Subject: closing wall of the water tank on a toy robot's back.

The datum is midway between the two sensing pins, on the outer face of the robot's 2 mm back wall; x sideways, z up, depth away from the robot.

The tank's body is a clear ABS shell with 2 mm walls. Its rim lies 2 mm deep and follows (±17, -15), (±26, -8), (±27.5, 36). Water stands up to z 25. The joint must never leak, since electronics lie behind the wall.

Screws of 2.6 by 8 mm come from inside the robot at (±16, 2), their heads on the wall's inner face. The wall has 3.2 mm locating holes at (±21, 29).

The sensing pins, at x ±4.5, are 2 mm thick and reach 9 mm past a collar of 5 by 0.8 mm. Each brings an O-ring of 2 mm bore and 1.5 mm cord. The robot's wall keeps the collars from backing out. Yearly need: 100,000.

Water pressure is trivial; tightness is everything. The piece is moulded in the same clear ABS as the body, so that the two can be welded by ultrasound.

It is a 2 mm plate with a rib 1.4 mm high that enters the body with 0.1 mm of gap and centres it. A pointed bead, 0.5 mm wide and 0.4 mm high, runs round the land outside the rib. It holds 0.1 mm² of plastic, enough to fill the gap 1 mm up.

The screw bosses are closed at their inner ends, so the screws never meet water. Two 3 mm pegs locate the tank on the wall.

Each sensing pin gets a stepped seat: a recess for the collar, a 4.3 mm gland, then a 2.1 mm bore. The gland leaves 1.15 mm for the 1.5 mm cord, a squeeze of 23%. The bore goes on through a boss, which keeps the long pin straight.

The model, in build123d:

```python
"""Tank back, drawn as welded: the bead round its land has melted into the gap beside the spigot.

For the mould set welded = False, which draws the bead and leaves the gap open.
The brief's datum lies at (0, 18, 87); x runs sideways, y away from the robot, z up.
"""

from math import acos, copysign, cos, radians, tan
from build123d import *

WALL = 2.0
DRAFT, RIB_DRAFT = 1.0, 0.6
PLAY = 0.1
BIG = dict(d=2.6, length=8, head=4.9, high=2.2, pilot=2.0, hole=2.8, boss=5.2)  # tapping screw 2.6 x 8
LEAD_IN = 0.3  # chamfer at the mouth of a small bore
PIN_BORE = 2.1
BACK_Y = 18
TANK = [(17, 72, 5), (26, 79, 8), (27.5, 123, 4)]
TANK_WALL = 2
FILLER_Y = 32
TANK_SCREWS, TANK_PEGS, ELECTRODES = [(16, 89), (-16, 89)], [(21, 116), (-21, 116)], [(4.5, 87), (-4.5, 87)]
ELECTRODE_COLLAR = (5, 0.8)
ELECTRODE_GLAND = (4.3, 2)
ELECTRODE_BOSS = 5.2
WELD_BEAD = (0.5, 0.4)  # energy director for the ultrasonic weld: foot, height


def lean(height, angle=DRAFT):
    return abs(height) * tan(radians(angle))


def level(axis, h):
    """The sketch plane square to an axis: (y, z) along x, (x, z) along y, (x, y) along z."""
    return {"x": Plane.YZ.offset(h), "y": Plane.XZ.offset(-h), "z": Plane.XY.offset(h)}[axis]


def facing(axis, at, h, way=1):
    """A place on an axis whose z points one way along it."""
    across, along = ((0, 1, 0) if axis == "x" else (1, 0, 0)), Vector(*(way * float(axis == k) for k in "xyz"))
    return Plane(level(axis, h).from_local_coords(at), across, along).location


def both(half):
    """An outline that is alike on both sides, from its right half."""
    return [*half, *[(-u, v, r) for u, v, r in reversed(half) if u]]


def outline(corners, inset=0):
    """A polygon of (u, v, corner radius), drawn in by inset."""
    points = [Vector(u, v) for u, v, _ in corners]
    turn = copysign(1, sum(a.cross(b).Z for a, b in zip(points, points[1:] + points[:1])))
    bends = []
    for k, (point, (_, _, r)) in enumerate(zip(points, corners)):
        a, b = (point - points[k - 1]).normalized(), (points[(k + 1) % len(points)] - point).normalized()
        point += Vector(-a.Y - b.Y, a.X + b.X) * (turn * inset / (1 + a.dot(b)))
        r = r and max(r - inset * copysign(1, turn * a.cross(b).Z), 0.3)
        half = acos(a.dot(b)) / 2
        bends.append((point - a * r * tan(half), r and point + (b - a).normalized() * r * (1 / cos(half) - 1), point + b * r * tan(half)))
    edges = []
    for (start, middle, end), following in zip(bends, bends[1:] + bends[:1]):
        if start != end:
            edges.append(Edge.make_three_point_arc(start, middle, end))
        edges.append(Edge.make_line(end, following[0]))
    return Face(Wire(edges))


def lofted(axis, sections, ruled=True):
    """A solid through (height, flat face) sections."""
    return Solid.make_loft([level(axis, h) * face.outer_wire() for h, face in sections], ruled)


def prism(corners, axis, *steps):
    """An outline carried along an axis through (height, inset) steps."""
    return lofted(axis, [(h, outline(corners, inset)) for h, inset in steps])


def rod(axis, at, h0, h1, d, angle=0):
    """A cylinder from h0 to h1; with an angle it has its diameter at h1 and widens toward h0."""
    start, end = level(axis, h0).from_local_coords(at), level(axis, h1).from_local_coords(at)
    plane = Plane(start, z_dir=end - start)
    if angle:
        return Solid.make_cone(d / 2 + copysign(lean(h1 - h0, angle), angle), d / 2, abs(h1 - h0), plane)
    return Solid.make_cylinder(d / 2, abs(h1 - h0), plane)


def turned(profile, axis="z", at=(0, 0)):
    """A profile of (radius, height, corner radius) revolved about an axis."""
    origin, way = level(axis, 0).from_local_coords(at), Vector(*(float(axis == k) for k in "xyz"))
    across = Vector(0, 0, 1) if axis != "z" else Vector(1, 0, 0)
    return Solid.revolve(Plane(origin, across, across.cross(way)) * outline([(*p, 0)[:3] for p in profile]), 360, Axis(origin, way))


def cut(*shapes):
    add(shapes, mode=Mode.SUBTRACT)


def grow(*shapes, within=None):
    """Adds bosses and ribs, each trimmed to a skin if one is given."""
    add([shape & within if within else shape for shape in shapes])


def band(face_at, axis, h0, h1, outer, inner):
    """The strip between two insets of an outline."""
    ring = Face(face_at(outer).outer_wire(), [face_at(inner).outer_wire()])
    return Solid.extrude(level(axis, h0) * ring, level(axis, h1).origin - level(axis, h0).origin)


def boss(axis, at, root, joint, screw=BIG):
    return rod(axis, at, root, joint, screw["boss"], RIB_DRAFT)


def pilot(axis, at, floor, joint, screw=BIG):
    """The cored hole that a tapping screw cuts into, with its lead-in."""
    way, r = copysign(1, floor - joint), screw["pilot"] / 2 + 0.02
    return turned([(0, joint), (r + 0.3, joint), (r, joint + way * 0.3), (r - lean(floor - joint, RIB_DRAFT), floor), (0, floor)], axis, at)


TANK_RIM, ELECTRODE_Y = BACK_Y + TANK_WALL, BACK_Y + ELECTRODE_COLLAR[1] + 0.05


def electrode_seat(at):
    """Room for the collar, then the O-ring's gland and the pin's bore, each with a lead-in."""
    collar, gland, deep, r = ELECTRODE_COLLAR[0] / 2 + PLAY, ELECTRODE_GLAND[0] / 2, ELECTRODE_GLAND[1], PIN_BORE / 2
    steps = [(0, BACK_Y - ELECTRODE_Y), (collar, BACK_Y - ELECTRODE_Y), (collar, 0), (gland + 0.1, 0), (gland, LEAD_IN), (gland, deep), (r + LEAD_IN, deep),
             (r, deep + LEAD_IN), (r, ELECTRODE_BOSS), (0, ELECTRODE_BOSS)]
    return facing("y", at, ELECTRODE_Y) * turned(steps)


welded = True

spigot_inset, (foot, high) = TANK_WALL - lean(FILLER_Y - TANK_RIM, 0.7) + PLAY, WELD_BEAD
plan, ridge, (gland, deep) = (lambda inset: outline(both(TANK), inset)), spigot_inset - 0.8, ELECTRODE_GLAND
with BuildPart() as part:
    add(prism(both(TANK), "y", (BACK_Y, 0.2), (TANK_RIM, 0.15)))
    grow(band(plan, "y", TANK_RIM, TANK_RIM + 1.4, spigot_inset, spigot_inset + 1.1))
    if welded:
        grow(band(plan, "y", TANK_RIM, TANK_RIM + foot * high / 2 / PLAY, spigot_inset - PLAY, spigot_inset + 0.5))
    else:
        flank = lambda s: prism(both(TANK), "y", (TANK_RIM, ridge + s * foot / 2), (TANK_RIM + high, ridge + s * 0.02))
        grow(flank(-1) - flank(1))
    for at in TANK_SCREWS:
        grow(boss("y", at, BACK_Y + 1, BACK_Y + 8.2))
        cut(pilot("y", at, BACK_Y + 6.9, BACK_Y))
    for at in ELECTRODES:
        grow(rod("y", at, BACK_Y + 1, ELECTRODE_Y + deep + 1.5, gland + 3, RIB_DRAFT), rod("y", at, BACK_Y + 1, ELECTRODE_Y + ELECTRODE_BOSS, 4.6, RIB_DRAFT))
        cut(electrode_seat(at))
    grow(*(rod("y", at, BACK_Y + 1, BACK_Y - WALL, 3) for at in TANK_PEGS))

result = part.part
```
